- Eight of these join two steel shelves to four upright posts above a kitchen table, and let the lower shelf's height be set on site.
- Post: stainless tube, 25 mm outside, 1.2 mm wall.
- Its top meets the shelf's underside, which is the datum. The shelf is 1.2 mm stainless.
- Room round the post's axis: 25.8 mm to the shelf's end plate and 28.8 mm to its edge flange. An inward lip runs below, 37.6 mm under the datum.
- The tool must reach it from the table's middle.
- Load: about 350 N down the post, when a full lower shelf is loaded over one corner. It must not slip.
- Steam, splashes and wiping.
- 9,600 a year.

The joint must grip a plain tube at any height, so a set screw suits it better than holes in the post. The body is 304 stainless, to weld to the shelf and resist steam.

It is sawn from stock tube, 40 mm outside with an 8 mm wall, and drilled out to 26 mm. That gives 1 mm of play on the post and leaves a 7 mm wall, enough thread for an M6 screw with no welded nut. At 35 mm long it guides the post and stays 2.6 mm above the shelf's lip.

The M6 hole is 10 mm from the lower end, away from the weld and easy to reach. The screw presses the post against the far side of the bore. Tightened to 3 N·m it pushes with about 3 / (0.2 × 0.006) = 2.5 kN. Friction of 0.15 on two faces then holds 750 N, twice the load. The screw may dent the thin post, so the grip is to be tested.

CAD program (FreeCAD, mm):

```python
"""Socket. Origin at its lower end, 35 mm under the shelf's underside, on the bore's axis.

That axis lies 0.5 mm from the post's, toward the table's middle, so that the post bears on the bore's far side.
"""

import FreeCAD as App
import Part
from FreeCAD import Vector

SOCKET_D, SOCKET_BORE, SOCKET_L, SET_SCREW_Z = 40, 26, 35, 10
SET_SCREW = Vector(-SOCKET_D / 2, 0, SET_SCREW_Z)  # it presses the post against the far side of its socket

socket = Part.makeCylinder(SOCKET_D / 2, SOCKET_L).cut(Part.makeCylinder(SOCKET_BORE / 2, SOCKET_L))
socket = socket.cut(Part.makeCylinder(6 / 2, 1 + 10, SET_SCREW - Vector(1, 0, 0), Vector(1, 0, 0)))  # M6

result = socket
Part.show(result)
```
